One lid is needed for each robot, 200 a year. It closes the top of a sheet-metal box that houses a belt drive, on a machine that works in wet cement.

Take the middle of the box's top rim as datum.
- The box is 225 mm long (X) and 90 mm wide (Y). Two opposite corners, at -X -Y and +X +Y, are folded to an outer radius of 4 mm; the other two are square.
- Four spacers with M4 threads end level with the rim, at X = -71.5 and 65.5, Y = ±30.
- Two belt pulleys turn at X = -20.5 and 89.5, Y = 0. Their shafts end 3 mm below the rim.

People will lean on the lid, so allow 200 N by hand in the middle; it must not touch the pulleys. Cables rise and fall close beside its +Y edge, so nothing may stand up that could catch them. It is removed to change the belt.

Leaning on the lid is the case that counts. I take it as a strip 90 mm wide between spacers 137 mm apart and ignore the rim's support. In 3 mm aluminium, 200 N then bends it by about 0.8 mm, well short of the pulley. At 1.5 mm thickness it would bend eight times as far, about 6 mm, and touch. The second pulley lies 24 mm outside the spacers; 200 N right above it bends the 3 mm lid by only 0.4 mm.

The same thickness takes countersunk M4 screws. Their countersinks are 2.25 mm deep, so the heads lie flush and no cable catches on them.

With that stiffness the lid needs no folded rim. It is a flat 5052 plate of 225 × 90 mm, laser-cut, countersunk, tumbled to break its edges, and powder-coated in clear, as wet cement eats anodising. The corners are rounded to 4 mm to follow the box's folds. At its two square corners the rim stands out 1.7 mm from under the lid, so their points must be filed blunt. Four screws release it, and it lifts straight off.

CAD program (OpenSCAD, mm):

```openscad
// Head lid. The middle of the box's top rim lies at X = 239.5, Y = 0, Z = 0.

$fn = 96;

eps = 0.01;
clear = 4.5;  // M4
sink = 9;
skin = 2;
head_x = [127, 352];
head_half = 45;
head_lid_t = 3;
head_posts = [for (x = [168, 305], s = [-1, 1]) [x, s * 30]];


// Clearance holes for countersunk screws.
module countersunk(depth, points) {
    sink_depth = (sink - clear) / 2;
    for (p = points)
        translate(p) {
            translate([0, 0, -depth - eps])
                cylinder(d = clear, h = depth + 2 * eps);
            translate([0, 0, -sink_depth])
                cylinder(r1 = clear / 2, r2 = sink / 2 + eps, h = sink_depth + eps);
        }
}


// A rectangle between two values of x and two of y.
module span(x, y, radius) {
    offset(r = radius)
        translate([x[0] + radius, y[0] + radius])
            square([x[1] - x[0] - 2 * radius, y[1] - y[0] - 2 * radius]);
}


module head_lid() {
    difference() {
        linear_extrude(head_lid_t)
            span(head_x, [-head_half, head_half], 2 * skin);
        countersunk(head_lid_t, [for (p = head_posts) [p[0], p[1], head_lid_t]]);
    }
}


head_lid();
```
